A climber turns this button with the thumb to set a rope grab to run or to park. It turns on a 4.9 mm post with 9.6 mm between plate and post head, and is gripped by the two 1.5 mm wire legs of a spring whose coil, 7 mm in mean diameter, is centred at -8.25,10.25 mm from that post. In run the legs lie at right angles, the upper along y = 6.75 and the lower along x = -4.75; after a 78 degree anticlockwise turn both must again rest flat, with the whole spring swung 12 degrees clockwise. A 3 mm stud, 7.1 mm from the post at 39 degrees, is there to end the turn both ways. Mud and rain get in; 10,000 a year.

The spring legs dictate the shape. In run the upper leg rests on a flat 6 mm from the post and the lower one on a flat 4 mm away. After the turn, the 6 mm flat meets the lower leg and another 4 mm flat meets the upper one, so the spring swings by 12 degrees and still lies flat. The corners between the flats give the click.

That second 4 mm flat also does the stopping: it meets the stud near one end in run and near the other in park.

A thumb lever reaches about 13 mm from the post, more than twice as far as the flats, so that the thumb has leverage over the spring.

The outline is irregular and the loads are small, so I cast the button in stainless 304 by the lost-wax process and leave it unhardened. It is 9.4 mm high, which covers both legs and leaves 0.2 mm of play. The 5 mm bore is reamed, with a 0.3 mm chamfer to lead the post in.

The part in CadQuery (millimetres):

```python
"""Selector."""

import cadquery as cq

EDGE = 0.6  # round on the castings
MOUTH = 0.3  # chamfer that leads a pin into its bore
POST_BORE = 5
SELECTOR_T = 9.4
LOW = 4
HIGH = 6
SELECTOR = [(LOW, HIGH, 2), (-LOW, HIGH, 2), (-LOW, -4, 5), (-8, -10, 1.5), (-4, -12.5, 1.5), (LOW, -5, 2)]


def outline(corners, thickness):
    """The plate inside rounded corners, listed anticlockwise."""
    plate = cq.Workplane("XY").polyline([(x, y) for x, y, r in corners]).close().extrude(thickness)
    for x, y, r in corners:
        plate = plate.edges(cq.selectors.NearestToPointSelector((x, y, thickness / 2))).fillet(r)
    return plate


drilled = True

selector = outline(SELECTOR, SELECTOR_T).faces("<Z or >Z").edges().fillet(EDGE)
if drilled:
    selector = (
        selector.faces(">Z")
        .workplane(origin=(0, 0, 0))
        .cskHole(POST_BORE, POST_BORE + 2 * MOUTH, 90)
    )

result = selector
```
